A thin cable runs round the body of a vacuum pump in a groove. This part covers the groove, keeps the cable in and gives a smooth surface to wipe.

- The body is aluminium, 234 mm in diameter.
- The cable's groove is 10 mm high and lies behind a shallow recess, 14 mm high and 1.5 mm deep. A ledge 2 mm high is left above and below it.
- At one place the cable enters from outside and needs an opening at least 10 mm wide. A block 84 mm wide, already screwed on, stands centrally in front of this place. Its back is flat, 1 mm off the body in the middle and 9 mm at the sides, and the cable comes out of a hollow in it.
- At another place a sheet cover lies against the body over the recess, so nothing may stand proud. Behind it the lower ledge is missing for 48 mm.
- Rooms at 5–40 °C, splashes, hands.
- One per pump, 600 a year; fitted by hand after wiring.

A strip that bends round by hand needs no mould. It is cut by laser from 1 mm EPDM sheet. Sheet of 1.5 mm, as thick as the recess is deep, would leave no room for the glue, and such sheet may be 0.2 mm over its size: with 0.1 mm of glue the strip would stand up to 0.3 mm proud and hold the sheet cover off the body. With the same glue and the same 0.2 mm, the 1 mm sheet stays at least 0.2 mm below the surface.

The strip is 13.8 mm high, so it drops into the 14 mm recess with 0.1 mm at each edge. It is glued to the two ledges, or for 48 mm to the upper one alone, and bridges the cable's groove between them.

It covers 352° of the body, about 713 mm at mid-thickness. The missing 8° leaves an opening of 16 mm for the cable. So thin a strip bends to this radius with hardly any force, so its glued ends do not lift. The last 35 mm at each end lie behind the block, where no finger reaches: they are slid in from the sides and pressed down with a thin spatula.

The model, in build123d:

```python
"""Cable band."""

from math import dist
from build123d import *

BODY_R = 117
EDGE_BREAK = 0.3  # for corners named as broken; the band has none
BAND_H = 14
BAND_T = 1.5  # depth of the body's recess
STRIP_T = 1  # leaves room for the glue and for thick sheet
BAND_GAP = 8


def break_corners(section, corners):
    chamfer([v for v in section.vertices() if any(dist((v.X, v.Y), corner) < 0.01 for corner in corners)], EDGE_BREAK)


def half_section(*corners, broken=()):
    """The half section of a round piece, from (radius, z) corners."""
    with BuildSketch(Plane.XZ, mode=Mode.PRIVATE) as section:
        Polygon(*corners, align=None)
        if broken:
            break_corners(section, broken)
    return section.sketch.face()


def groove(r, root, start, width):
    return [(r, start), (root, start), (root, start + width), (r, start + width)]


with BuildPart() as band:
    revolve(half_section(*groove(BODY_R - BAND_T + STRIP_T, BODY_R - BAND_T, 0.1, BAND_H - 0.2)), revolution_arc=360 - BAND_GAP)

result = band.part
```
